Each of 1,600 pieces a year branches a copper water tube at a right angle. The main tube, 9.53 mm outside, runs straight through and has a 7.5 mm hole in its side; its axis is the datum. The branch is another 9.53 mm copper tube, whose end stands 7 mm below the datum. All joints are silver-brazed and hold 6.9 bar. The piece sits in a pocket 16 mm wide that reaches 7.5 mm above the datum and 20 mm below it.

Copper matches both tubes in brazing and expansion. A piece of 15 mm bar, faced and bored on the lathe and cross-drilled in a jig, needs no tooling of its own at this number.

Both sockets are 9.6 mm, which leaves 0.035 mm a side for the braze to creep into. The branch enters 8 mm, close to one diameter. Between its socket's floor and the cross hole 2.2 mm of metal remains, with a 7.5 mm passage that matches the hole in the main tube.

The body runs from 7 mm above the datum to 15 mm below. It is 2.2 mm thick over the main tube and 2.7 mm at the sides, and keeps 0.5 mm of play in its pocket.

The part in CadQuery (millimetres):

```python
"""Tee. Slides over the main tube, and takes the branch from below"""

import cadquery as cq

TUBE_SEAT = 9.6
TEE_D = 15
TEE_TOP = 7
TEE_FOOT = 15
TEE_SOCKET = 8
TEE_HOLE = 7.5

tube = cq.Workplane("XZ").circle(TUBE_SEAT / 2).extrude(TEE_D, both=True)

result = (
    cq.Workplane("XY", origin=(0, 0, -TEE_FOOT))
    .circle(TEE_D / 2)
    .extrude(TEE_FOOT + TEE_TOP)
    .faces("<Z")
    .workplane()
    .cboreHole(TEE_HOLE, TUBE_SEAT, TEE_SOCKET, depth=TEE_FOOT)
    .cut(tube)
)
```
